We need the member that carries a driver's foot below a swinging steering frame, 120 a year, to fit left and right.

Distances run from the frame's pivot axis toward the driver; heights are from the ground. Two 30 square bars end at 172, at heights 442 and 573, and are welded to this part. From its other side a 30 square toe bar starts at 202, at height 485. An 8 thick rod plate is slipped over this part and welded, from height 588 to 596. The foot rests on a 30 square beam that crosses at 305, with its underside at 240; it runs from 30 ahead of the upright's middle to 285 behind it. On one side of the cart an M6 screw holds a small cable box at height 515.

A 120 kg person may stand on the beam; the upper bar alone carries the weight to the pivot. Keep 180 clear of the ground. Wet soil; the finished frame is zinc-plated in one piece.

Every neighbour sits on an upright at 187 or on a level foot below it, so one bent tube does the whole job and puts no weld at the corner. I use 30 x 30 x 3 tube in S355, the same width as the bars, so their ends butt squarely on its faces.

The upright's top is at 602, just above the rod plate. The foot's middle is at 225, which puts its top face at 240 under the beam and its underside at 210.

The bend has a middle radius of 90, three times the tube's width. The straight foot then starts at 277, and the beam's near side is at 290, so the beam lies on flat tube.

A person in line with the upright bends the tube most just below the upper bar, which alone carries the weight: 1,200 × 187 = 224 N m on about 2.3 cm³ is 97 MPa.

On the beam's rear end the same person bends it more, just below the lower bar: 1,200 × 285 = 342 N m rearward and 1,200 × 118 = 142 N m toward the driver. At the tube's corner they add up to 484 N m. In a 2 wall that is about 269 MPa, and S235 yields at 235. Hence the 3 wall and S355: 484 N m on about 2.3 cm³ is 210 MPa against 355.

The 3 wall leaves 24 square inside, so I ask the designer of the end plugs for that size at both open ends.

A 6.6 hole crosses the upright at 515, and another drains the foot. The part is symmetrical, so one version serves both sides.

CAD program (CadQuery, mm):

```python
"""Stirrup. The origin is the middle of the upright's top end, 187 from the pivot axis and 602 above the ground; x points toward the driver, z up."""

import cadquery as cq

CLEAR = {3: 3.4, 4: 4.5, 5: 5.5, 6: 6.6, 8: 9, 10: 11, 12: 13.5}
BAR_W, BAR_H, BAR_WALL = 30, 30, 3  # in S355, for a person on the beam's rear end
STIRRUP_TOP = 602
STIRRUP_LOW = 225
STIRRUP_R = 90
STIRRUP_TOE = 100
JUNCTION_Z = 515


def rounded_section(w, h, r):
    return cq.Sketch().rect(w, h).vertices().fillet(r)


drop = STIRRUP_LOW - STIRRUP_TOP
path = (
    cq.Workplane("XZ")
    .moveTo(0, 0)
    .lineTo(0, drop + STIRRUP_R)
    .tangentArcPoint((STIRRUP_R, drop), relative=False)
    .lineTo(STIRRUP_R + STIRRUP_TOE, drop)
    .wire()
)

outside = cq.Workplane("XY").placeSketch(rounded_section(BAR_W, BAR_H, 2 * BAR_WALL)).sweep(path)
bore = (
    cq.Workplane("XY")
    .placeSketch(rounded_section(BAR_W - 2 * BAR_WALL, BAR_H - 2 * BAR_WALL, BAR_WALL))
    .sweep(path)
)

junction_hole = (
    cq.Workplane("XZ", origin=(0, 0, JUNCTION_Z - STIRRUP_TOP))
    .circle(CLEAR[6] / 2)
    .extrude(BAR_W / 2, both=True)
)
drain = (
    cq.Workplane("XY", origin=(STIRRUP_R + STIRRUP_TOE - 25, 0, drop - BAR_H / 2))
    .circle(CLEAR[6] / 2)
    .extrude(BAR_WALL)
)

stirrup = outside.cut(bore).cut(junction_hole).cut(drain)

result = stirrup
```
